Behind each twin wheel of our carrier's bogie a 15 mm bulkhead hangs down like a wing, with a free lower edge that can flutter and bend. Design the piece that stiffens this edge and closes the gap behind the tyres.

From the bogie's centreline, the wing's lower edge runs from 818 to 1,265 mm out, at 585 mm above ground. Inboard of 818 the bulkhead goes on down as a leg. The bulkhead lies 705 to 720 mm behind the axle. At the height of that edge, a mudguard's foot comes to 693 mm behind the axle. The tyres reach 1,385 mm out.

Someone will put a foot on its outer end, so allow 1.5 kN there. It swings out with the bogie by 35° either way, at the height of a person's leg. Stones, water and salt hit it. 160 a year.

A flat plate lying level under the wing's edge stiffens it in the direction in which it is weak. I use 12 mm S355, laser cut to 595 × 108 mm, its top at 585 mm against the edge and welded there.

It begins 2 mm from the bulkhead's leg, which leaves a gap for the weld, and runs out to 1,415 mm, 30 mm past the tyre. In front it ends 702 mm behind the axle, 9 mm short of the mudguard's foot. Behind, it stands out 90 mm past the bulkhead.

The foot load acts on the outer 150 mm, beyond the wing. 1.5 kN × 150 mm over 2,592 mm³ is 87 MPa, so no rib is needed.

The outer rear corner is the one that swings furthest out, so it is rounded to 35 mm. The other corners stay square. Turned over, the same plate serves the other side.

The model, in build123d:

```python
"""Wheel ledge. x runs out from the bogie's centreline and y forward from the axle; z = 0 is the middle of the plate's thickness, 579 mm above ground."""

from functools import cache
from build123d import *

BULKHEAD_Y = -705
LEDGE_T = 12


def outline(*corners, mode=Mode.ADD):
    """A polygon in the open sketch; a corner (u, v, r) is rounded."""
    face = Face(Wire.make_polygon([c[:2] for c in corners]))
    for u, v, radius in (c for c in corners if len(c) > 2):
        face = face.fillet_2d(radius, [face.vertices().sort_by_distance((u, v, 0))[0]])
    add(face if face.normal_at().Z > 0 else -face, mode=mode)


@cache
def make_wheel_ledge():
    with BuildPart() as ledge:
        with BuildSketch():
            outline((820, -810), (1415, -810, 35), (1415, BULKHEAD_Y + 3), (820, BULKHEAD_Y + 3))
        extrude(amount=LEDGE_T / 2, both=True)
    return ledge.part


result = make_wheel_ledge()
```
